On top of a 26 cc two-stroke's upright crankshaft sit a cooling fan and, above it, a centrifugal clutch. This part joins all three. Datum: the crankshaft's shoulder, z upward.

- Crankshaft nose: 9.98 mm across, 17 mm long, M6 thread in its end. A key 3 mm wide and 12 mm long stands 1.2 mm out of it.
- Fan: its underside at z = 4, its centre hole 30.3 mm, its floor 3 mm thick, with four 3.4 mm holes on a radius of 18.5 mm.
- Clutch: its underside at z = 34, with two 4.5 mm holes 9.5 mm from the axis. A centring spigot, 12.99 mm across, reaches 4 mm down from it.
- Duty: 1.45 N m at 11,200 rpm, so everything must run true.
- Hot, dusty air. Ten a year.

At 11,200 rpm the first demand is that fan and clutch run true with the crankshaft. A part turned from bar gives that, and 6061-T6 keeps the spinning mass low.

The lower bore is 10 mm with a 3 mm keyway. The key carries 1.45 / 0.005 = 290 N on 1.2 × 12 mm, or 20 MPa, which aluminium bears easily.

From above, a 13 mm bore goes down to z = 18, 1 mm above the crankshaft's end. An M6 screw with a thick washer pulls on that ledge, so it clamps the hub to the shoulder and does not bottom on the crankshaft. The mouth of the same bore centres the clutch's spigot.

A flange, 44 mm across and 4 mm thick, carries the fan on four M3 threads. The body above it is 30 mm, so the fan's hole centres on it. Two M4 threads, 9 mm deep, hold the clutch. Their distance is given, and 1 mm of wall remains between them and the 13 mm bore.

CAD program (CadQuery, mm):

```python
"""Fan hub."""

import cadquery as cq

PITCH = {2: 0.4, 2.5: 0.45, 3: 0.5, 4: 0.7, 5: 0.8, 6: 1.0, 8: 1.25}
LEAD_IN = 0.3
PILOT_D = 13
FAN_HUB_H = 34
FAN_HUB_FLANGE = 4
FAN_HUB_D = 30
FAN_SCREW_R = 18.5
CRANK_NOSE_D = 10
CRANK_NOSE = 17
KEY = 3
KEYWAY = 1.4
CLUTCH_SCREW_R = 9.5


def tap(body, plane, d, depth, *places):
    """A blind metric thread, drilled three pitches deeper."""
    body = body.copyWorkplane(plane).pushPoints(places).hole(d, depth)
    return body.copyWorkplane(plane).pushPoints(places).hole(d - PITCH[d], depth + 3 * PITCH[d])


r, top = FAN_HUB_D / 2, FAN_HUB_H
bottom_plane = cq.Workplane("XY")
top_plane = cq.Workplane("XY", origin=(0, 0, top))

part = (
    cq.Workplane("XY")
    .circle(22)
    .extrude(FAN_HUB_FLANGE)
    .copyWorkplane(bottom_plane)
    .circle(r)
    .extrude(top)
    .faces(">Z")
    .chamfer(0.5)
)
part = part.copyWorkplane(top_plane).cboreHole(CRANK_NOSE_D, PILOT_D, top - CRANK_NOSE - 1)  # takes the clutch pilot
part = part.faces("<Z").edges(cq.selectors.RadiusNthSelector(0)).chamfer(LEAD_IN)
part = part.faces(">Z").edges(cq.selectors.RadiusNthSelector(0)).chamfer(LEAD_IN)

# keyway for a 3 x 3 key, DIN 6885
keyway = cq.Workplane("XY").box(CRANK_NOSE_D / 2 + KEYWAY, KEY, CRANK_NOSE + 1, centered=(False, True, False))
part = part.cut(keyway)

part = part.copyWorkplane(bottom_plane).polarArray(FAN_SCREW_R, 0, 360, 4).circle(3 / 2).cutBlind(FAN_HUB_FLANGE)
part = tap(part, top_plane, 4, 9, (-CLUTCH_SCREW_R, 0), (CLUTCH_SCREW_R, 0))

result = part
```
